A robot arm sets its ultrasound probe down here between scans and must find it again in the same place. Zero is the middle of the stand on the deck, x along the probe's wide side.

The probe stands head down. Its lens end is 46 x 14 mm, and 18 mm higher the head is 44 x 21, with a slight bulge between. A cable with a 14 mm boot leaves toward −x, 25 mm above the lens. The aluminium deck has two 4 mm dowels at x ±20, standing 6 mm high, and M5 threads at y ±23.

The arm may come down a few millimetres off and push with 20 N. The robot also drives with the probe standing here. Disinfectant is wiped over it daily. Two a year.

At two a year, a cup with a shaped inside is best printed, and ABS is tough enough for an arm that misses slightly.

The cup is 60 x 32 mm and 36 mm high. Its pocket is 50.6 mm wide and deepens from 17.2 to 22.6 mm, following the head, so the probe is held on all four sides while the robot drives. The top 10 mm open out to 55 x 27 mm. This funnel catches the 46 x 14 mm lens end up to 4.5 mm off toward +x and 6.5 either way along y. Toward −x the cable's notch cuts the slope away just where the lens comes down. With a flat floor, 25 mm above the deck, the notch would catch only 2.3 mm: further off, the lens would land on that floor, and the arm would push on it there. So the inner edge of the floor is sloped over the notch's whole width, 2.7 mm wide and 5 mm deep, which catches 5 mm.

A 16 mm wide notch, open at the top, lets the cable's boot drop in with the probe.

The dowels fix the position, in 4.2 mm holes from below. They stand 6 mm high, so the floor is 8 mm thick and stays closed above them. Two ears, 6 mm thick, take the M5 screws outside the cup, where a key can reach them.

The part in build123d (millimetres):

```python
"""Probe rest. A cup with a funnel, which holds the probe's head on all four sides. It stands on the bare deck, on two dowels, and its ears are screwed down."""

from collections import namedtuple
from build123d import *

DECK_T = 6
PROBE_L = 95
HANDLE = (26, 20)
BLOCK_L = 48
REST_T = 8
REST_H, REST_EAR, REST_BOLT, REST_PLAY = 36, 6, 23, 0.8
REST_PIN, REST_PIN_X = (4, 12), 20
REST_SLOPE = (2.7, 5)  # width and depth of the slope on the inner edge of the notch's floor
UP = (Align.CENTER, Align.CENTER, Align.MIN)
CLEAR = {2: 2.4, 3: 3.4, 4: 4.5, 5: 5.5, 6: 6.6, 8: 9}
Drilling = namedtuple("Drilling", "at along d depth tap thread sink ream pocket fine", defaults=(0, 0, 0, False, None, 0))


def clearance(at, along, m, depth, sunk=None, pocket=None):
    """A screw's hole; sunk: how far a countersunk head lies below the face; pocket: depth of a counterbore."""
    return Drilling(at, along, CLEAR[m], depth, sink=0 if sunk is None else 2.24 * m + 2 * sunk, pocket=pocket and (1.5 * m + 2, pocket))


def drill(holes):
    """Cuts the holes into the part that is being built."""
    tools = []
    for h in holes:
        r = h.d / 2
        side = [(h.tap / 2, -1), (h.tap / 2, h.thread), (r, h.thread)] if h.tap else [(r, -1)]
        if h.sink:
            side = [(h.sink / 2, -1), (h.sink / 2, 0), (r, h.sink / 2 - r)]
        if h.pocket:
            side = [(h.pocket[0] / 2, -1), (h.pocket[0] / 2, h.pocket[1]), (r, h.pocket[1])]
        side = side[:2] if h.tap and h.thread >= h.depth else side + [(r, h.depth)]
        tip = h.depth + 0.3 * h.d * h.ream
        outline = Wire.make_polygon([(x, 0, z) for x, z in [(0, -1), *side, (0, tip)]])
        tools.append(Plane(h.at, z_dir=h.along).location * Solid.revolve(Face(outline), 360, Axis.Z))
    add(tools, mode=Mode.SUBTRACT)


PROBE_ROWS = [(BLOCK_L, *HANDLE), (BLOCK_L + 10, 28, 20), (PROBE_L - 18, 44, 21), (PROBE_L, 46, 14)]  # z, width, depth
PROBE_CABLE, PROBE_CABLE_Z, PROBE_BOOT = 8, 25, (14, 45)  # the boot's diameter, and its reach from the probe's axis
REST_ROOM = (PROBE_ROWS[-1][1] + 3, PROBE_ROWS[-2][2])  # the probe's head bulges between its sections


def rest_cup(more=0):
    with BuildSketch() as cup:
        RectangleRounded(*[size + 11 + 2 * more for size in REST_ROOM], 8 + more)
    return cup.sketch


def rest_foot(more=0):
    with BuildSketch() as foot:
        add(rest_cup(more))
        SlotCenterToCenter(2 * REST_BOLT, 16 + 2 * more, rotation=90)
    return foot.sketch


(belly, *_), (*_, thin) = PROBE_ROWS[-2:]
(wide, thick), play = REST_ROOM, 2 * REST_PLAY
with BuildPart() as rest:
    extrude(rest_cup(), REST_H)
    extrude(rest_foot(), REST_EAR)
    for z, width, depth in ((REST_T, wide + play, thin + 2 * play), (REST_T + PROBE_L - belly, wide + play, thick + play), (REST_H, wide + 6, thick + 6)):
        with BuildSketch(Plane.XY.offset(z)):
            RectangleRounded(width, depth, 5)
    loft(ruled=True, mode=Mode.SUBTRACT)
    with Locations((-wide / 2, 0, REST_T + PROBE_CABLE_Z - PROBE_CABLE)):  # the cable's notch
        Box(20, PROBE_BOOT[0] + 2, REST_H, align=UP, mode=Mode.SUBTRACT)
    edge, floor, (run, fall) = -(wide + play) / 2, REST_T + PROBE_CABLE_Z - PROBE_CABLE, REST_SLOPE
    slope = [(edge - 2 * run, 0, floor + fall), (edge + run, 0, floor - 2 * fall), (edge + run, 0, floor + fall)]  # the cut runs on past both ends of the slope
    extrude(Face(Wire.make_polygon(slope)), PROBE_BOOT[0] / 2 + 1, both=True, mode=Mode.SUBTRACT)  # it leads the lens off the notch's floor
    drill([clearance((0, y, REST_EAR), (0, 0, -1), 5, REST_EAR + 1) for y in (-REST_BOLT, REST_BOLT)])
    drill([Drilling((x, 0, 0), (0, 0, 1), REST_PIN[0] + 0.2, REST_PIN[1] - DECK_T + 0.4) for x in (-REST_PIN_X, REST_PIN_X)])

result = rest.part
```
